Needed: 2,000 guide rails a year for a gripper whose jaws run on small rollers between two such rails, in an aluminium channel.

- Rollers 1.5 x 2.5 mm run on two flanks that meet at 90 degrees. Measured from the flanks' apex line, each roller's middle lies 1.55 mm along the flank.
- The channel wall is 2.4 mm behind the apex. It has a slot 4.8 mm high and 1.51 mm deep along its whole 106 mm.
- Grooved 2 mm pins, 2.15 mm over their crests, come through the wall 50.6 mm either side of the middle and hold the rail endwise.
- The worst roller presses with 260 N. The rollers work no further than 38 mm from the middle.
- The rail is slid in from the end after the jaws and rollers are in place.
- Grease, 5 to 100 °C. Play in the guide must stay within hundredths of a millimetre.

A 260 N roller on a 2.5 mm line gives about 2,250 MPa of contact pressure, so the rail has to be hardened throughout its flanks. O1 tool steel is milled from flat bar, hardened and then ground all round, with the flanks held to 0.004 mm either way.

The section is a 90 degree ridge on a 1.5 mm tongue, 4.76 mm high, which slides into the slot with 0.04 mm to spare. The ridge's tip is cut to a 0.3 mm land; the rollers start just beyond it.

Over the last 4 mm at each end the ridge falls away by 0.4 mm. As the rail is pushed in, this slope picks up the rollers and lifts the jaw. It lies outside the rollers' working range.

The pin holes are 2.4 mm, clear of the pins' crests, so the slot places the rail and the pins only keep it from sliding out.

CAD program (build123d, mm):

```python
"""Way. Origin on the ridge's apex line; the tongue points to +y."""

from build123d import *

BODY_L = 106
END = BODY_L / 2
WAY_Z, WAY_H, WAY_LAND = 34.4, 4.8, 0.3
WAY_TONGUE, WAY_PLAY = 1.5, 0.04
WAY_LEAD, WAY_LEAD_L = 0.4, 4  # the ridge falls away at its ends, to pick up the rollers and lift the jaw as it is slid in
WAY_PIN_X = 50.6
WAY_HOLE_D = 2.4  # clear of the pins' crests, hot and cold; right through, so that they can be punched out for service
BOTH = (1, -1)
WAY_PINS = [(s * WAY_PIN_X, WAY_Z) for s in BOTH]

land, half, back = WAY_LAND / 2, (WAY_H - WAY_PLAY) / 2, WAY_H / 2 + WAY_TONGUE
ridge = [(half, half), (land, land), (land, -land), (half, -half)]
with BuildPart() as way:
    with BuildSketch(Plane.YZ):
        Polygon(*ridge, (back, -half), (back, half), align=None)
    extrude(amount=END, both=True)
    for s in BOTH:
        with BuildSketch(Plane.YZ.offset(s * (END - WAY_LEAD_L))):
            Polygon(*ridge, (-back, -half), (-back, half), align=None)
        extrude(amount=2 * WAY_LEAD_L, dir=Vector(s * WAY_LEAD_L, WAY_LEAD).normalized(), mode=Mode.SUBTRACT)
    with Locations(*[Location((x, back, 0), (-90, 0, 0)) for x, _ in WAY_PINS]):
        Hole(WAY_HOLE_D / 2)

result = way.part
```
